- Job: fill the gap between a wheel's bearing and the track plate beside it, so that the axle's clamp force passes through.
- Bearing: 6 x 15 x 5 mm. Its inner ring is 8.9 mm outside, and its bore has a 0.3 mm chamfer; the outer ring begins at 9.0 mm and turns with the wheel.
- Datum: the bearing's outer face. The plate's face is 7 mm away.
- Axle: 5.98 mm.
- At the idler the plate has a slot under the sleeve, 6.4 mm wide and 14.4 mm long. The axle may stand anywhere along its middle 8 mm.
- Clamp force: 2.5 kN, from an M6 nut at 3 N·m.
- Plate: 2 mm aluminium 5052-H32.
- 80 a year.

The sleeve must press on the inner ring only, yet bridge a slot wider than the axle. That gives two diameters, turned and drilled from 6061 bar in one piece.

The nose is 8.5 mm across, inside the 8.9 mm ring, so it can't rub on the outer ring. Its end face has 22 mm², of which 17.3 mm² touches the ring outside the chamfer of the ring's bore, and 2,500 N gives 144 MPa, well under the alloy's yield of about 275 MPa.

The flange is 16 mm across and 2.5 mm thick. With the axle in mid-slot it covers the whole slot and still seats on 108 mm² of plate, which sees 23 MPa. A plain 8.5 mm tube would bear only on two thin slivers beside the slot.

The bore is 6.1 mm, to slide on the axle. The 7 mm length matters most, so the flange is faced last.

CAD program (build123d, mm):

```python
"""Axle sleeve."""

import math
from build123d import *

LEAD_IN = 0.3
SERVO_T = 34
HORN_D = 20.5
HORN_FACE = 19
HORN_PILOT_D = 8
RIB_W, RIB_H = 4, 2.5  # guide rib inside the belt
TRACK_Y, TRACK_GAP = 127, 34  # middle of the track, room between its plates
PLATE_T = 2
PLATE_OUT = TRACK_GAP / 2 + PLATE_T
SPACER_D = 8
WHEEL_WEB = 4
GROOVE_W, GROOVE_DEEP = RIB_W + 1, RIB_H + 0.5
HUB_D = 22
HUB_FLANGE_D = 38
HUB_FLANGE_T = 4
HUB_L = 20
DRIVE_HUB_L = 18
DRIVE_BEARING, IDLER_BEARING, WAIST_BEARING = (8, 16, 5), (6, 15, 5), (25, 41, 8)  # 688, 696 and a four-point thin section bearing
SEAT_TIGHT, PLASTIC_TIGHT, SLIP = 0.01, 0.08, 0.02  # a seat in metal and in plastic under what it grips; a journal under its bore
JOURNAL_TIGHT = 0.01
HOUSING_D = 35
HOUSING_T = 7
HOUSING_BORE = 13
SHAFT_BODY_D = 10
SHAFT_END_PLAY = 0.4
DRIVE_HORN_Y = 79  # face of a track servo's horn
COUPLING_D = 26
COUPLING_BODY = 7
DOG_H = 4
DOG_PLAY = 0.2
DISC_T = 10.6
COUPLING_L = 2 * COUPLING_BODY + DISC_T + 2 * DOG_PLAY
SHAFT_IN = TRACK_Y - DRIVE_HORN_Y - COUPLING_L + COUPLING_BODY  # the shaft's inner end, from the middle of the track
COLLAR_D, WHEEL_BORE, SEAT_END_PLAY = 8.5, 12, 0.1
SLEEVE_L, SLEEVE_BORE = (TRACK_GAP - HUB_L) / 2, 6.1
SLEEVE_FLANGE_D, SLEEVE_FLANGE_T = 16, 2.5  # bridges the plate's slot, and seats on 108 mm2
BEARING_SPACER_D, BEARING_SPACER_NOSE = 11.5, 1  # the hub's bore centres it until the axle is in
IDLER_AXLE_OUT = 38
AXLE_HEAD_D, AXLE_HEAD_L = 14, 8
ROAD_D = 53
DECK_Z = 116
DECK_T = 2
HULL_TOP = DECK_Z - DECK_T
FOOT_HOLE_D = 11
TURNTABLE_D, TURNTABLE_Z = 28, DECK_Z + 1
SPIGOT_D, SPIGOT_H = FOOT_HOLE_D - 0.15, 1.8  # centres the shoulder's foot on the turntable
WAIST_HOUSING_T = 9
WAIST_PLATE_T = 2
WAIST_HORN_Z = HULL_TOP - WAIST_HOUSING_T - WAIST_PLATE_T + HORN_FACE - SERVO_T / 2
BUSH_D, BUSH_L, BUSH_FLANGE_D, BUSH_FLANGE_T, BUSH_BORE = 3.9, 2.4, 6.4, 0.8, 2.6


def span(middle, size):
    return middle - size / 2, middle + size / 2


def grown(ends, by):
    return ends[0] - by, ends[1] + by


def turned(profile, mode=Mode.ADD):
    """Revolves (radius, z) points about z."""
    with BuildSketch(Plane.XZ) as section:
        Polygon(*profile, align=None)
    revolve(section.sketch, Axis.Z, mode=mode)


def stepped(*steps, edge=LEAD_IN):
    """(radius, z) points along a run of (diameter, from, to) steps, with both ends chamfered."""
    points = [(d / 2, z) for d, *ends in steps for z in ends]
    (r0, z0), (r1, z1), way = points[0], points[-1], math.copysign(abs(edge), points[-1][1] - points[0][1])
    return [(r0 - edge, z0), (r0, z0 + way), *points[1:-1], (r1, z1 - way), (r1 - edge, z1)]


def bored(*steps):
    return stepped(*steps, edge=-LEAD_IN)


def lathe_blank(outside, inside=None):
    turned(outside + (inside[::-1] if inside else [(0, outside[-1][1]), (0, outside[0][1])]))


BEARING_Z, AXLE_D = HUB_L / 2 - IDLER_BEARING[2], IDLER_BEARING[0] - SLIP
HUB_FLANGE_Z = (WHEEL_WEB / 2, WHEEL_WEB / 2 + HUB_FLANGE_T)
SEAT_Z = BEARING_Z - SEAT_END_PLAY  # the inner rings are clamped on a collar or spacer, which doesn't load the balls
HUB_SEATS, WHEEL_SEATS = (
    bored((IDLER_BEARING[1] - tight, -HUB_L / 2, -SEAT_Z), (WHEEL_BORE, -SEAT_Z, SEAT_Z), (IDLER_BEARING[1] - tight, SEAT_Z, HUB_L / 2))
    for tight in (SEAT_TIGHT, PLASTIC_TIGHT)
)
SHAFT_SHOULDER = TRACK_GAP / 2 - HOUSING_T - SHAFT_END_PLAY / 2
JOURNAL_Z, TURNTABLE_H = (HULL_TOP - WAIST_BEARING[2] - WAIST_HORN_Z, HULL_TOP - WAIST_HORN_Z), TURNTABLE_Z - WAIST_HORN_Z
PROFILES = {
    "drive hub": (
        stepped((HUB_D, -DRIVE_HUB_L / 2, HUB_FLANGE_Z[0]), (HUB_FLANGE_D, *HUB_FLANGE_Z), (HUB_D, HUB_FLANGE_Z[1], DRIVE_HUB_L / 2)),
        bored((SHAFT_BODY_D, -DRIVE_HUB_L / 2, DRIVE_HUB_L / 2)),
    ),
    "idler hub": (stepped((HUB_D, -HUB_L / 2, HUB_FLANGE_Z[0]), (HUB_FLANGE_D, *HUB_FLANGE_Z), (HUB_D, HUB_FLANGE_Z[1], HUB_L / 2)), HUB_SEATS),
    "road wheel": (
        stepped((ROAD_D, -HUB_L / 2, -GROOVE_W / 2), (ROAD_D - 2 * GROOVE_DEEP, *span(0, GROOVE_W)), (ROAD_D, GROOVE_W / 2, HUB_L / 2), edge=1),
        WHEEL_SEATS,
    ),
    "bearing housing": (stepped((HOUSING_D, 0, HOUSING_T)),
                        bored((HOUSING_BORE, 0, HOUSING_T - DRIVE_BEARING[2]),
                              (DRIVE_BEARING[1] - SEAT_TIGHT, HOUSING_T - DRIVE_BEARING[2], HOUSING_T))),
    "drive shaft": (
        stepped((DRIVE_BEARING[0] - SLIP, -SHAFT_IN, -SHAFT_SHOULDER), (SHAFT_BODY_D - SLIP, -SHAFT_SHOULDER, SHAFT_SHOULDER),
                (DRIVE_BEARING[0] - SLIP, SHAFT_SHOULDER, PLATE_OUT)),
        None,
    ),
    "coupling hub": (stepped((COUPLING_D, 0, COUPLING_BODY + DOG_H)), bored((DRIVE_BEARING[0], 0, COUPLING_BODY + DOG_H))),
    "idler axle": (stepped((AXLE_HEAD_D, -PLATE_OUT - AXLE_HEAD_L, -PLATE_OUT), (AXLE_D, -PLATE_OUT, IDLER_AXLE_OUT), edge=0.7), None),
    "bearing spacer": (
        stepped((COLLAR_D, -BEARING_Z, BEARING_SPACER_NOSE - BEARING_Z), (BEARING_SPACER_D, *grown((-BEARING_Z, BEARING_Z), -BEARING_SPACER_NOSE)),
                (COLLAR_D, BEARING_Z - BEARING_SPACER_NOSE, BEARING_Z), edge=0.2),
        bored((SLEEVE_BORE, -BEARING_Z, BEARING_Z)),
    ),
    "road axle": (stepped((AXLE_D, -TRACK_GAP / 2, -BEARING_Z), (COLLAR_D, -BEARING_Z, BEARING_Z), (AXLE_D, BEARING_Z, TRACK_GAP / 2)), None),
    "axle sleeve": (
        stepped((COLLAR_D, 0, SLEEVE_L - SLEEVE_FLANGE_T), (SLEEVE_FLANGE_D, SLEEVE_L - SLEEVE_FLANGE_T, SLEEVE_L), edge=0.2),
        [(SLEEVE_BORE / 2, 0), (SLEEVE_BORE / 2, SLEEVE_L)],
    ),
    "plate spacer": (stepped((SPACER_D, *span(0, TRACK_GAP))), None),
    "turntable": (  # pressed into the bearing, which takes the arm's tilt off the servo
        stepped((HORN_D + 0.5, 0, JOURNAL_Z[0]), (WAIST_BEARING[0] + JOURNAL_TIGHT, *JOURNAL_Z), (TURNTABLE_D, JOURNAL_Z[1], TURNTABLE_H),
                (SPIGOT_D, TURNTABLE_H, TURNTABLE_H + SPIGOT_H)),
        bored((HORN_PILOT_D, 0, TURNTABLE_H + SPIGOT_H)),
    ),
    "rod bush": (
        [(BUSH_D / 2, 0), (BUSH_D / 2, BUSH_L), (BUSH_FLANGE_D / 2, BUSH_L), (BUSH_FLANGE_D / 2, BUSH_L + BUSH_FLANGE_T)],
        [(BUSH_BORE / 2, 0), (BUSH_BORE / 2, BUSH_L + BUSH_FLANGE_T)],
    ),
}

with BuildPart() as sleeve:
    lathe_blank(*PROFILES["axle sleeve"])

result = sleeve.part
```
